This lever carries one finger of an air gripper. Datum: its hinge axis, with the lever open; x points away from the gripper's centre, z away from the fingertips, in mm.

It sits in a 10.5 slot on a 3 mm pin, in two bought bushes (3 × 4.5 × 5, flange 7.5 × 0.75), and swings 10° inward, the finger standing parallel to z at 8°. A flat piston face at x −4, z 19.5 pushes it outward with 93 N. Closed, it must land flat on the slot's floor at z 6.5. At x −7.5 this floor steps back to z 8, and from x −2.5 outward it is open up to the piston. At x −14 it meshes with two lugs side by side, each 4.6 wide: one, at y −5.1 to −0.5, faces the fingertips at z 0, the other, at y 0.5 to 5.1, faces away at z −0.2. Their faces spread outward at 10° each, and they rise 2.4 with the swing.

The finger has two M4 screws 7.5 apart and grips with 53 N, 30 from the hinge, or 160 N if it alone hits something rigid. Up to 90 °C; 4,500 a year.

Teeth, a crowned pad and three arms in one piece, 4,500 times a year, call for a moulding. I use PA6-GF30, parted at the back, with a slide for each side, and ream the bush hole.

The body is 9.3 mm wide and, with the flanges sunk 0.25 mm, 10.3 mm over the bushes. The pad has a 4 mm radius centred 19.5 mm from the hinge, so its contact moves only 0.3 mm across the piston. The inner arm's upper side is angled to lie flat on the slot's floor when closed. Its two teeth each take half the width, with crowned flanks.

Two grooves down the back and pockets in the arm, which leave a 2.3 mm web, take out the thick places above the tang.

The tang is 8 mm thick, and I put the gate at its tip to pack it. At its first screw hole 53 N gives 53 × 18.6 / 54 mm³ = 18 MPa. The rigid case gives 160 × 18.6 / 54 mm³ = 55 MPa, and at 90 °C the material breaks at about 80: met. A tang of 5.2 mm would see about 130 MPa and could snap at the first such hit. Heat calls for a life test.

CAD program (FreeCAD, mm):

```python
"""Jaw. About its pivot, with the tang parallel to the main axis; x points outward."""

from math import cos, radians, sin, tan
import FreeCAD as App
import Part
from FreeCAD import Vector

OPEN, OVER = 8, 2  # a jaw swings from 8 degrees open to 2 past parallel
SWING = OPEN + OVER
PIVOT_Z = 5
DRAFT = 1  # of the moulded pieces
STOP_Z = 11.5
BORE_Z = 24.5
JAW_W, JAW_BACK, TANG_T, TANG_L, TAIL_L = 9.3, 4.7, 8, 25, 21.5  # the tang bears 160 N at 90 °C; gated at its tip
TANG_FILLET = 2.5
FINGER_D, FINGER_FIRST, FINGER_PITCH = 4.2, 11.4, 7.5  # passes M4 screws
GROOVE_W, GROOVE_RIB, GROOVE_FROM, GROOVE_TO = 6.1, 1.3, -8.3, 20
GROOVE_DEPTH, BOSS_R = 3, 3.3
TAIL_FRONT, TAIL_FILLET, PAD_R = 2, 2, 4  # the crowned pad bears on the piston
ARM_L = 11.6
CORING_FROM, CORING_TO, CORING_H, CORING_CORNER, WEB = 4.4, 9.6, 6, 1, 2.3
FLANGE_SEAT_D, FLANGE_SEAT_DEPTH = 7.8, 0.25  # for two 3 x 4.5 x 5 flanged bushes
PITCH_R, PRESSURE_ANGLE = 14, 10  # so flat that heat and damp hardly change the backlash
CROWN_R, FLANK_TIP_ANGLE = 3.5, 50
OUTER_BACK = [(16.1, 2.2), (14.8, 3.2), (12.9, 3.5), (ARM_L, 4.5)]  # idle flank: reach and drop
DEEP_BACK = [(16.1, 2.6), (ARM_L, 4.5)]
TOOTH_LAP = 0.1
BUSH_D = 4.5
LEVER = BORE_Z - PIVOT_Z

ORIGIN = Vector(0, 0, 0)
X, Y, Z = Vector(1, 0, 0), Vector(0, 1, 0), Vector(0, 0, 1)


def side_point(x, z):
    """A point on the far side of the jaw, from which its full width is extruded."""
    return Vector(x, JAW_W / 2, z)


def extrude_width(wire):
    return Part.Face(wire).extrude(Vector(0, -JAW_W, 0))


def make_prism(points):
    """A polygon in x and z, over the full width of the jaw."""
    return extrude_width(Part.makePolygon([side_point(*p) for p in points + points[:1]]))


def make_cross_cylinder(radius, z=0):
    """A cylinder over the full width of the jaw."""
    return Part.makeCylinder(radius, JAW_W, Vector(0, -JAW_W / 2, z), Y)


def crown(angle):
    """A point of the crowned flank, where it slopes by this angle."""
    p, a = radians(PRESSURE_ANGLE), radians(angle)
    return -PITCH_R + CROWN_R * (sin(p) - sin(a)), CROWN_R * (cos(a) - cos(p))


def make_tooth(back, root_angle):
    """A tooth with its crowned flank uppermost, about the pivot as the open jaw stands."""
    start, tip = crown(root_angle), crown(FLANK_TIP_ANGLE)
    root = side_point(-ARM_L, start[1] - (start[0] + ARM_L) * tan(radians(root_angle)))
    start, tip = side_point(*start), side_point(*tip)
    middle = side_point(*crown((root_angle + FLANK_TIP_ANGLE) / 2))
    nose, *back = [side_point(-reach, -drop) for reach, drop in back]
    outline = [Part.Arc(start, middle, tip), Part.LineSegment(tip, nose)]
    last = nose
    if len(back) > 1:
        outline.append(Part.Arc(nose, back[0], back[1]))
        last = back[1]
    outline += [
        Part.LineSegment(last, back[-1]),
        Part.LineSegment(back[-1], root),
        Part.LineSegment(root, start),
    ]
    tooth = extrude_width(Part.Wire([curve.toShape() for curve in outline]))
    other_half = (
        Part.makeBox(2 * ARM_L, JAW_W, 2 * ARM_L, Vector(-ARM_L, 0, -ARM_L))
        .rotated(ORIGIN, Z, DRAFT)
        .translated(Vector(-ARM_L, TOOTH_LAP, 0))
    )
    return tooth.cut(other_half)


bush_hole_d = BUSH_D

slope, front = tan(radians(DRAFT)), JAW_BACK - TANG_T


def make_recess(length, width, corner, depth):
    """A drafted recess with rounded corners, sunk from the XY plane."""
    x, y = length / 2 - corner, width / 2 - corner
    sides = []
    for centre, outward, run in (
        (Vector(x, y, 0), X, Vector(0, -2 * y, 0)),
        (Vector(-x, y, 0), Y, Vector(2 * x, 0, 0)),
        (Vector(-x, -y, 0), -X, Vector(0, 2 * y, 0)),
        (Vector(x, -y, 0), -Y, Vector(-2 * x, 0, 0)),
    ):
        rim = centre + outward * corner
        foot = centre + outward * (corner - depth * slope) - Z * depth
        wall = Part.LineSegment(rim, foot).toShape()
        if run.Length > 1e-6:  # a slot has round ends
            sides.append(wall.extrude(run))
        sides.append(wall.revolve(centre, Z, 90))
    caps = []
    for level in (0, -depth):
        edges = [
            edge
            for side in sides
            for edge in side.Edges
            if all(abs(vertex.Z - level) < 1e-6 for vertex in edge.Vertexes)
        ]
        caps.append(Part.Face(Part.Wire(edges)))
    return Part.Solid(Part.Shell(sides + caps))


def fillet_nearest(part, x, z, radius):
    """Rounds the edge whose middle is nearest to this point of the mid-plane."""
    point = Vector(x, 0, z)
    edge = min(part.Edges, key=lambda e: e.CenterOfMass.distanceToPoint(point))
    return part.makeFillet(radius, [edge])


def swing_open(part):
    return part.rotated(ORIGIN, Y, OPEN)


def arm_top(x):  # lies flat on the slot's floor when the jaw is closed
    return x, (STOP_Z - PIVOT_Z + x * sin(radians(SWING))) / cos(radians(SWING))


# Tang, tail with its pad, and arm
tang = make_prism([
    (JAW_BACK, -TANG_L),
    (JAW_BACK, TAIL_L),
    (JAW_BACK - TAIL_FRONT, TAIL_L),
    (0, 0),  # keeps the tail slim above the thick tang
    (front, 0),
    (front, TANG_T * slope - TANG_L),
])
arm = make_prism([
    (-ARM_L, -PIVOT_Z),
    (TAIL_FRONT, -PIVOT_Z),
    (0, LEVER),
    (-TAIL_FRONT, LEVER),
    arm_top(-TAIL_FRONT),
    arm_top(-ARM_L),
]).fuse(make_cross_cylinder(PAD_R, LEVER)).removeSplitter()
envelope = make_prism([
    (JAW_BACK, -2 * TANG_L),
    (JAW_BACK, TAIL_L),
    (-TANG_L, TAIL_L - (JAW_BACK + TANG_L) * slope),
    (-TANG_L, -2 * TANG_L),
])
jaw = tang.fuse(swing_open(arm)).removeSplitter().common(envelope).removeSplitter()
jaw = fillet_nearest(jaw, front, -PIVOT_Z, TANG_FILLET)
for x, z in (arm_top(-TAIL_FRONT), (0, LEVER - PAD_R)):
    jaw = fillet_nearest(jaw, x, z, TAIL_FILLET)

outer_tooth = make_tooth(OUTER_BACK, PRESSURE_ANGLE - DRAFT)
deep_tooth = make_tooth(DEEP_BACK, PRESSURE_ANGLE - DRAFT - SWING).rotated(ORIGIN, X, 180)
jaw = jaw.fuse(swing_open(outer_tooth)).fuse(swing_open(deep_tooth)).removeSplitter()

# Two grooves down the back, which pass over the pivot's boss
groove = (
    make_recess(GROOVE_TO - GROOVE_FROM, GROOVE_W, GROOVE_W / 2, GROOVE_DEPTH)
    .rotated(ORIGIN, Y, 90)
    .translated(Vector(JAW_BACK, 0, (GROOVE_FROM + GROOVE_TO) / 2))
)
rib_top, rib_foot = GROOVE_RIB / 2, GROOVE_RIB / 2 + GROOVE_DEPTH * slope
rib = Part.Face(Part.makePolygon([
    Vector(JAW_BACK, -rib_top, -TANG_L),
    Vector(JAW_BACK, rib_top, -TANG_L),
    Vector(JAW_BACK - GROOVE_DEPTH, rib_foot, -TANG_L),
    Vector(JAW_BACK - GROOVE_DEPTH, -rib_foot, -TANG_L),
    Vector(JAW_BACK, -rib_top, -TANG_L),
])).extrude(Vector(0, 0, 2 * TANG_L))
boss = make_cross_cylinder(BOSS_R)
grooves = groove.cut(rib).cut(boss)
jaw = jaw.cut(grooves)

# Coring of the arm and a seat for the bush's flange, on each side
coring = (
    make_recess(CORING_TO - CORING_FROM, CORING_H, CORING_CORNER, (JAW_W - WEB) / 2)
    .rotated(ORIGIN, X, 90)
    .translated(Vector(-(CORING_FROM + CORING_TO) / 2, -JAW_W / 2, 0))
)
flange_seat = Part.makeCylinder(
    FLANGE_SEAT_D / 2, FLANGE_SEAT_DEPTH, Vector(0, -JAW_W / 2, 0), Y
)
for turn in (0, 180):
    for recess in (coring, flange_seat):
        jaw = jaw.cut(swing_open(recess.rotated(ORIGIN, X, turn)))

bush_hole = make_cross_cylinder(bush_hole_d / 2)
jaw = jaw.cut(bush_hole)
for z in (-FINGER_FIRST, -FINGER_FIRST - FINGER_PITCH):
    finger_hole = Part.makeCylinder(FINGER_D / 2, 2 * TANG_T, Vector(JAW_BACK, 0, z), -X)
    jaw = jaw.cut(finger_hole)

result = jaw.removeSplitter()
Part.show(result)
```
